Shaft for a toy's hand generator, 50,000 a year. It joins the crank outside the case to the first gear inside. Positions in mm from the shaft's inner end.

- Rear bearing: a blind bore of 3.15, from -0.25 to 5.4.
- Gear: plastic, bore 3.25, from 5.65 to 12.65. It is pushed on from the inner end and must stop at 12.65, in line and fixed against turning.
- Front bearing: bore of 3.2, from 13.9 to 20.75.
- Crank sleeve: plastic, bore 2.65 and 5.5 deep, with a chamfer of 0.3 at its mouth, starting at 21.0; pressed on after the case is closed.

The bearings are plain, in ABS, with grease. The crank gives 0.05 N m in either direction. Its knob pushes sideways with 1.7 N at 44. The shaft must not slide in or out by more than about half a millimetre.

Two bearings, a gear that needs a stop, and a sleeve that goes on last: that makes a stepped shaft. Turning would cut it from bar as thick as the collar. At 50,000 a year I head it cold from steel wire, which wastes almost nothing.

The journals are 3 mm. The gear's seat is 3.3 mm, so the gear slides freely over the inner journal and is pressed only on its last 7 mm, up to a collar 5.6 mm across and 1 mm long. Collar and gear each stand 0.25 mm from a bearing, so they also limit the end play.

The outer end is 2.7 mm for 5.5 mm. Its knurl therefore passes the front bearing without scraping it. Seat and end are both knurled to carry the torque into plastic.

The thin end is the weakest place. The knob bends it with 1.7 x 23 = 39 N mm, about 20 MPa, which is little for steel. The whole shaft is 26.5 mm long.

The part in FreeCAD (millimetres):

```python
"""Crank shaft, with Z from its inner end outward. CRANK_SHAFT_Z and the GEN_ places count from the case's seam, 8.25 from that end.

The knurls on the gear's seat and the outer end aren't drawn; they add 0.1 to the diameter."""

import FreeCAD as App
import Part
from FreeCAD import Vector

PLAY = 0.25  # running clearance, on the diameter or at each end
LEAD = 0.3  # lead-in chamfer
FACE = 2.5
OUTPUT_FACE = 3
GEAR_GAP = 0.8
OUTPUT_HUB_D = 5.6
OUTPUT_HUB_L = 4
AXLE_D, AXLE_GRIP = 3, 5.5
AXLE_END_D, AXLE_SEAT_D, AXLE_COLLAR_T = 2.7, 3.3, 1  # stepped, so that the gear slides freely over the inner journal, and the outer end's knurl through the front bearing
GEN_BEARING_Z = 12.5
GEN_FAST_Z = 7
GEN_SLOW_Z = GEN_FAST_Z - FACE - GEAR_GAP
GEN_CRANK_GEAR_Z = GEN_SLOW_Z - FACE - GEAR_GAP
CRANK_SHAFT_Z = (-8.25, GEN_BEARING_Z + PLAY + AXLE_GRIP)


def turned(points):
    """Revolves an outline of (radius, z) about Z."""
    outline = Part.makePolygon([Vector(r, 0, z) for r, z in [*points, points[0]]])
    return Part.Face(outline).revolve(Vector(0, 0, 0), Vector(0, 0, 1), 360)


def shaft_outline(length, gear, sleeves):
    """A headed shaft as (radius, z): a seat for the gear whose back is at `gear`, a collar for its hub to stop on, and a thinner end for each sleeve."""
    end, journal, seat, collar = AXLE_END_D / 2, AXLE_D / 2, AXLE_SEAT_D / 2, OUTPUT_HUB_D / 2
    plain = [(0, 0), (journal - LEAD, 0), (journal, LEAD)]
    stepped = [(0, 0), (end - LEAD, 0), (end, LEAD), (end, AXLE_GRIP - LEAD), (journal, AXLE_GRIP)]
    start, stop = gear - OUTPUT_FACE, gear + OUTPUT_HUB_L
    middle = [(journal, start), (seat, start + LEAD), (seat, stop), (collar, stop), (collar, stop + AXLE_COLLAR_T), (journal, stop + AXLE_COLLAR_T)]
    return [*(stepped if sleeves == 2 else plain), *middle, *[(r, length - z) for r, z in stepped[::-1]]]


CRANK_SHAFT = dict(length=CRANK_SHAFT_Z[1] - CRANK_SHAFT_Z[0], gear=GEN_CRANK_GEAR_Z - CRANK_SHAFT_Z[0], sleeves=1)

shaft = turned(shaft_outline(**CRANK_SHAFT))

result = shaft
Part.show(result)
```
